This is the tilting housing for the drone's three sensors. Datum: the ball's centre, x along the line of sight, y along the tilt axis, z up.

It turns between two fork cheeks with inner faces at y = ±39, under a neck hollowed to a 67 mm radius. On the -y side a drive flange, 30 across, ends at y = -38 in a 46 mm opening of the cheek, which is free round the flange as far as y = -42; it has four M3 threads on a 23 circle at 45° to x and z; it gives 0.28 N m at most. On the +y side a lid 3 thick and 102.6 across, with a flat at x = 48.8, carries the sensors in. Its three 2.2 mm screws sit at x, z = (0, 46), (-46, 0) and (0, -46).

Windows, 1.5 thick, lie flush at x = 52:
- 30 across at y = -12, z = -17
- 22 across at y = 10, z = 18
- 18 across at y = 20.5, z = -8

Outdoor use, dust, 3 g. 120 a year.

It has to turn inside a round hollow, so the outside is a ball of 66 mm radius, 1 mm clear of the neck. I cut it flat at y = ±38 for 1 mm to each cheek, and at x = 52 for the windows.

Inside it is one open room, entered from the lid's side. With bosses, ledges and a curved wall in one piece, and 120 a year, printing in PA12 is the sensible route; it is painted black. The curved wall is 2 mm thick, the drive end and the window face 3 mm.

A 2.5 mm rim outside the drive end centres the drum on the flange. At full torque each of the four screws there holds about 6 N. Its bore is 30.15 mm, 0.15 mm over the flange, but printing holds only about ±0.3 mm, so a rim printed to that size might not go on. I have it printed at 29.5 mm, which leaves at least 0.35 mm to take off, then bored out to 30.15 mm right down to the drive end, and masked when the drum is painted.

Each window drops into a recess 1.5 mm deep and rests on a ledge about 1.5 mm wide, where it is bonded. The lid's recess has 0.1 mm of play, and its flat sets the lid's angle. Three bosses, 10 mm long, take the lid's screws. Lid and windows have only 0.2 mm of play across, so a recess that binds after printing is scraped until they drop in.

Behind the 0.1 mm gap round the lid there is no ledge, only the three bosses, so an open gap would let dust straight into the room. I close it with a bead of silicone sealant once the lid is screwed on, and before the cheek on that side goes on. The silicone is a neutral-curing one, as the acetic kind can corrode the sensors' electronics; it is cut and peeled off when the lid has to come out. The cheek is only 1 mm away, so the bead is smoothed down to 0.5 mm high at most, or it could rub there.

CAD program (build123d, mm):

```python
"""Drum."""

import math
from collections import namedtuple
from build123d import *

PLATE = 3
CLEAR = {2: 2.4, 2.2: 2.7, 2.5: 2.7, 2.9: 3.4, 3: 3.4, 4: 4.5, 5: 5.5}  # clearance hole of each screw
PILOT = {2.2: 1.75, 2.9: 2.3}  # hole for each tapping screw
BALL_R = 66
DRUM_HALF = 38
DRUM_FACE = 52
DRUM_WALL = 3
LID_R = 51.3
LID_SCREWS = ((0, 46), (-46, 0), (0, -46))
SHELF_Z = 2
Camera = namedtuple("Camera", "x y z lens window screws")
ZOOM = Camera((-32, 32), (-30, 6), (-36, SHELF_Z), 26, 30, ((-24, -12), (0, -20)))
THERMAL = Camera((8, 34), (-3, 23), (SHELF_Z + PLATE, 31), 18, 22, ((14, 8), (28, 8)))
RANGEFINDER = Camera((8, 34), (10, 31), (-18, SHELF_Z), 14, 18, ((14, 27), (28, 27)))
BEARING = (17, 26, 5)
JOURNAL = BEARING[0] - 0.03
OUTPUT_PCD = 23
DRIVE_SHAFT = (((0, 29.4), (0.3, 30), (3.7, 30), (4, 29.4), (4, 19.5), (6, 19.5), (6, JOURNAL), (34, JOURNAL), (34, 16.2), (35.1, 16.2), (35.1, JOURNAL), (38.1, JOURNAL), (38.5, 16.2)),
               ((0, 13.6), (0.5, 12.6), (38, 12.6), (38.5, 13.6)))
CUT, KEEP = Mode.SUBTRACT, Mode.INTERSECT
HERE = Location()
FAR = (-2000, 2000)


def span(size, middle=0):
    return middle - size / 2, middle + size / 2


def middle(limits):
    return (limits[0] + limits[1]) / 2


def circle_of(count, pcd, start=45):
    return [(pcd / 2 * math.cos(a), pcd / 2 * math.sin(a)) for a in (math.radians(start + 360 * k / count) for k in range(count))]


def block(x, y, z, mode=Mode.ADD, at=HERE):
    """A box between limits."""
    with Locations(at * Pos(middle(x), middle(y), middle(z))):
        Box(x[1] - x[0], y[1] - y[0], z[1] - z[0], mode=mode)


def posts(d, z, places=((0, 0),), mode=Mode.ADD, at=HERE):
    """Round bosses along z, between two heights."""
    with Locations(*[at * Pos(x, y, middle(z)) for x, y in places]):
        Cylinder(d / 2, abs(z[1] - z[0]), mode=mode)


def holes(d, z, places=((0, 0),), at=HERE):
    posts(d, z, places, CUT, at)


def pad(x, y, z, r, mode=Mode.ADD, at=HERE):
    """A box with rounded upright corners."""
    with BuildSketch(Plane(at * Pos(middle(x), middle(y), z[0])), mode=Mode.PRIVATE) as outline:
        RectangleRounded(x[1] - x[0], y[1] - y[0], r)
    extrude(outline.sketch, z[1] - z[0], dir=Plane(at).z_dir, mode=mode)


def turned(profile):
    """Revolves a turned piece's outside and bore about z."""
    with BuildSketch(Plane.XZ) as section:
        Polygon(*[(d / 2, z) for z, d in (*profile[0], *profile[1][::-1])], align=None)
    revolve(section.sketch, Axis.Z)


ALONG_X = Rot(0, 90, 0)
ALONG_Y = Rot(-90, 0, 0)
ACROSS = Rot(90, 0, 0)
TILT_IN_BALL = Pos(0, -DRUM_HALF, 0) * ACROSS


def flange_pilot(at):
    """A rim that centres a piece on a drive shaft's flange."""
    d = DRIVE_SHAFT[0][1][1]
    with BuildPart() as rim:
        turned((((0, d + 5), (2.5, d + 5)), ((0, d + 0.15), (2, d + 0.15), (2.5, d + 1.15))))
    return rim.part.moved(at)


CAMERAS = (ZOOM, THERMAL, RANGEFINDER)
GLASS = 1.5


def line_of_sight(camera):
    return Pos(0, middle(camera.y), middle(camera.z)) * ALONG_X


def lid_disc(play=0):
    with BuildPart() as disc:
        posts(2 * (LID_R + play), (DRUM_HALF - DRUM_WALL, DRUM_HALF), at=ALONG_Y)
        block((DRUM_FACE - DRUM_WALL - 0.2 + play, 100), FAR, FAR, CUT)  # a flat clocks it
    return disc.part


with BuildPart() as room:
    Sphere(BALL_R - 2, rotation=(90, 0, 0))
    block((-100, DRUM_FACE - DRUM_WALL), (DRUM_WALL - DRUM_HALF, DRUM_HALF - DRUM_WALL), FAR, KEEP)
    for x, z in LID_SCREWS:
        pad(span(8 + abs(x) / 2, x * 1.25), span(8 + abs(z) / 2, z * 1.25), (-DRUM_HALF, 10 - DRUM_HALF + DRUM_WALL), 3.5, CUT, ACROSS)
with BuildPart() as drum:
    Sphere(BALL_R, rotation=(90, 0, 180))
    block((-100, DRUM_FACE), span(2 * DRUM_HALF), FAR, KEEP)
    add(room.part, mode=CUT)
    add(lid_disc(0.1), mode=CUT)  # the gap round the lid is closed with silicone
    add(flange_pilot(TILT_IN_BALL))  # its bore is printed at 29.5 and bored out to this size
    holes(PILOT[2.2], (-DRUM_HALF, 11 - DRUM_HALF), LID_SCREWS, ACROSS)
    holes(CLEAR[3], (-5, 1), circle_of(4, OUTPUT_PCD), TILT_IN_BALL)
    for camera in CAMERAS:
        holes(camera.window - 3, (40, DRUM_FACE), at=line_of_sight(camera))
        holes(camera.window + 0.2, (DRUM_FACE - GLASS, DRUM_FACE), at=line_of_sight(camera))

result = drum.part
```
